- Turns one powered door leaf of a delivery robot through a toothed sector.
- Datum: the motor shaft's axis, at the top of the shelf that the motor hangs under.
- Shaft: 6 mm, with a flat 0.5 deep; it ends 15 above the shelf.
- Four M3 screw heads, 5.7 across and 1.7 high, stand on the shelf, 11 from the axis.
- Sector: acetal, part of a 160-tooth wheel, module 1.5, pressure angle 20 degrees. It lies from 9.1 to 17.1 above the shelf. Its centre is 135.5 away, which includes 0.5 of play.
- The door's arm sweeps over the shaft, 17.1 above the shelf.
- Torque 0.75 N m both ways, at about 30 rpm.
- Indoors, 10 to 35 °C, without regular greasing. 600 a year.

The centre distance fixes the teeth: (135.5 − 0.5) × 2 / 1.5 = 180, less the sector's 160, leaves 20. The pitch circle is 30 mm, so the tooth force is 0.75 / 0.015 = 50 N. On the 7.4 mm where the teeth overlap, that bends them with 50 / (7.4 × 1.5 × 0.32) = 14 MPa. Strength is no issue.

I choose free-cutting brass, which runs on acetal without grease and is quick to turn and hob.

The hub is 14 across and 6.5 high. It passes between the screw heads with about 1 mm to spare, and lifts the 33 mm toothed part above them. The teeth are 9 wide. With the pinion set 1 mm above the shelf, its top stays 0.6 under the sweeping arm.

An M3 set screw through the hub's 4 mm wall bears on the shaft's flat. The teeth are cut slightly thin for backlash.

The model, in CadQuery:

```python
"""Pinion."""

import math
import cadquery as cq

MODULE = 1.5
PINION_TEETH = 20
BACKLASH = 0.12
PINION_HUB, PINION_W, SHAFT_D = (14, 6.5), 9, 6


def polar(radius, angle):
    return radius * math.cos(math.radians(angle)), radius * math.sin(math.radians(angle))


def teeth(plane, count):
    """Closed outline of count involute teeth, drawn on the workplane from the middle of a gap; tooth 0 lies on +x."""
    pitch_r = MODULE * count / 2
    base_r, root_r, tip_r = pitch_r * math.cos(math.radians(20)), pitch_r - 1.25 * MODULE, pitch_r + MODULE
    involute = lambda r: math.sqrt(max(r * r / base_r ** 2 - 1, 0)) - math.acos(min(base_r / r, 1))
    half = lambda r: math.degrees((math.pi * MODULE - 2 * BACKLASH) / 4 / pitch_r + involute(pitch_r) - involute(r))
    outline = plane.moveTo(*polar(root_r, -180 / count))
    for k in range(count):
        middle = 360 * k / count
        flank = lambda way: [polar(r, middle + way * half(r)) for r in (root_r, pitch_r, tip_r)]
        rise, fall = flank(-1), flank(1)[::-1]
        outline = (
            outline.lineTo(*rise[0])
            .threePointArc(rise[1], rise[2])
            .lineTo(*fall[0])
            .threePointArc(fall[1], fall[2])
        )
        if k < count - 1:
            outline = outline.lineTo(*polar(root_r, middle + 180 / count))
    return outline.close()


gear = teeth(cq.Workplane("XY").workplane(offset=PINION_HUB[1]), PINION_TEETH).extrude(PINION_W)

pinion = (
    cq.Workplane("XY")
    .circle(PINION_HUB[0] / 2)
    .extrude(PINION_HUB[1])
    .union(gear)
    .faces("<Z")
    .workplane(origin=(0, 0, 0))
    .hole(SHAFT_D)
    .cut(cq.Workplane("YZ").center(0, PINION_HUB[1] / 2).circle(3 / 2).extrude(10))
)

result = pinion
```
